Each aileron hinge hangs between two cheeks under the wing. This is the starboard cheek of the pair. Positions are measured forward and up from the hinge pin.

- The wing's flat underside is 45 mm above the pin, and its rear edge 180 mm ahead.
- Inside the skin lies a 4 mm rib flange, flat from about 195 to 300 mm ahead and from 21 to 43 mm to starboard of the hinge's mid-plane. Fixings must go through it.
- The aileron's arm is 8 mm thick and turns freely between the cheeks.
- The pin is a shoulder bolt: its 12 mm shoulder must stop against this cheek, and its M10 thread takes a nut beyond.
- Loads on this cheek: 0.3 kN up or down, and 1.25 kN fore and aft at the hinge with the servo.
- Outdoors, with rain and grit.
- 48 a year.

The pin sits well behind the wing, so the cheek is a small cantilever: an arm 30 mm wide, laser-cut from 4 mm 5052-H32, with a foot bent outward on the brake.

The foot ends 198 mm from the pin. There 300 × 198 N mm on a section modulus of 4 × 30²/6 = 600 mm³ gives 99 MPa. The servo's push adds about 40, partly because it acts below the arm's middle. The total stays below the sheet's yield.

The foot is 92 mm long. Three 5 mm rivets, 32 mm apart, go through skin and rib flange, so the thin skin is not left to carry the hinge.

The pin's hole is only 10.5 mm. The thread passes, and the 12 mm shoulder seats on the face. Tightening the nut therefore clamps this cheek alone, so long as it is done gently. The shoulder bears on a ring only 0.75 mm wide, about 26.5 mm². An M10's usual 40 N m would press it there with some 20 kN, or 750 MPa, and sink it into the soft sheet until the cheeks pinch the arm. So the nut must be a lock nut, tightened to no more than 8 N m above its own drag: about 4 kN, or 150 MPa. The web stands 4.3 mm from the mid-plane, which leaves the 8 mm arm free.

CAD program (CadQuery, mm):

```python
"""Aileron cheek right.

x runs forward, y to port and z up. The origin lies on the wing's underside, in the hinge's mid-plane,
1310 mm ahead of the hinge pin and 45 mm above it.
"""

import math
import cadquery as cq

HEAVY = 4
BEND = 1.5  # inside radius of a flange, in thicknesses
RIVET_HOLE = 5.1
CLEAR = {3: 3.4, 5: 5.5, 6: 6.6, 8: 9, 10: 10.5, 12: 12.5, 14: 14.5, 16: 16.5, 20: 20.5}
HINGE = (-1310, -45)
NARROW_GAP, CHEEK_FOOT = 8.6, 22
CHEEK_FEET = (-1112, -1020)
CHEEK_RIVETS = (-1098, -1066, -1034)
PIVOT_THREAD = 10


def setback(gauge):
    """From a web's edge to the outer face of its flange."""
    return gauge * (1 + BEND)


first, last = CHEEK_FEET
top = -setback(HEAVY)
face = -NARROW_GAP / 2

# One of a pair of hinge plates, its foot turned outward.
start = (first + 60, -27)
du, dv = start[0] - HINGE[0], start[1] - HINGE[1]
middle = ((start[0] + HINGE[0]) / 2, (start[1] + HINGE[1]) / 2)
plane = cq.Plane.XZ(origin=(0, face, 0))
bar = (
    cq.Workplane(plane)
    .pushPoints([middle])
    .slot2D(math.hypot(du, dv) + 30, 30, math.degrees(math.atan2(dv, du)))
    .extrude(HEAVY)
)
pad = (
    cq.Workplane(plane)
    .center((first + last) / 2, top - 12)
    .rect(last - first, 24)
    .extrude(HEAVY)
)

# A bend and its leg, along an edge of a web.
inside = BEND * HEAVY
outside = inside + HEAVY
bend = face - outside
end = bend - CHEEK_FOOT
diagonal = math.sqrt(0.5)
flange = (
    cq.Workplane("YZ", origin=(first, 0, 0))
    .moveTo(face, top)
    .threePointArc((bend + outside * diagonal, top + outside * diagonal), (bend, 0))
    .lineTo(end, 0)
    .lineTo(end, -HEAVY)
    .lineTo(bend, -HEAVY)
    .threePointArc((bend + inside * diagonal, top + inside * diagonal), (face - HEAVY, top))
    .close()
    .extrude(last - first)
)

pivot = cq.Workplane(plane).pushPoints([HINGE]).circle(CLEAR[PIVOT_THREAD] / 2).extrude(HEAVY)
rivets = (
    cq.Workplane("XY")
    .pushPoints([(x, bend - CHEEK_FOOT / 2) for x in CHEEK_RIVETS])
    .circle(RIVET_HOLE / 2)
    .extrude(-2 * HEAVY)
)

result = bar.union(pad).union(flange).cut(pivot).cut(rivets)
```
